The shut-off ball of a quarter-turn valve floats between two soft seats. Each seat has a dish of 13.5 mm spherical diameter that touches in a band 8.8 to 10.15 mm across, centred on the pipe and pressed on with roughly 300 N.

Open, the ball must pass 8 mm. Shut, it must cover both bands and be free to slide along the pipe, so that pressure seats it from either side. At 20 bar it then carries 142 N.

A stem above turns it. The stem's tongue is 2.4 mm wide and 8 mm long, and reaches down to 5.4 mm above the ball's centre. It lies across the pipe when the valve is open. The stem's collar starts at 6.8 mm.

Water, oil and air pass through at -20 to +80 °C. Its edges cross the seats at every turn. We need 100,000 a year.

The seats fix the sphere at 13.5 mm. Brass C360 turns quickly. The whole sphere is turned in one chucking so that it is true, then bored, slotted, polished and chromed to run on soft seats.

The ends are cut flat, 10.3 mm apart, and rounded by 0.4 mm, because a sharp edge would shave the seats. The rounding reaches about 9 mm across, so nearly all of the sealing band still lies on true sphere when the ball is open.

The slot is 2.5 mm wide, giving the tongue 0.1 mm of play. It runs across the bore. Turned shut, it points along the pipe and lets the ball slide. Its floor is 5.2 mm above centre, just outside the band's 5.08 mm radius, so the slot doesn't open a leak. That leaves 1.2 mm of metal over the 8 mm bore. The slot runs out at both ends, so a cutter passes straight through.

The part in build123d (millimetres):

```python
"""Ball."""

from build123d import *

BORE, BALL_D, BALL_L, BALL_BREAK, BALL_EDGE_R = 8, 13.5, 10.3, 0.15, 0.4
SLOT_W, SLOT_Z = 2.5, 5.2
UP = (Align.CENTER, Align.CENTER, Align.MIN)

with BuildPart() as ball:
    Sphere(BALL_D / 2, rotation=(90, 0, 0))
    Box(2 * BALL_D, BALL_L, 2 * BALL_D, mode=Mode.INTERSECT)
    fillet(ball.faces().filter_by(GeomType.PLANE).edges(), BALL_EDGE_R)
    Cylinder(BORE / 2, BALL_D, rotation=(90, 0, 0), mode=Mode.SUBTRACT)
    chamfer(ball.edges(Select.NEW), BALL_BREAK)
    # The slot lies across the bore, so that the shut ball can float onto the downstream seat
    with Locations((0, 0, SLOT_Z)):
        Box(BALL_D, SLOT_W, BALL_D, align=UP, mode=Mode.SUBTRACT)

result = ball.part
```
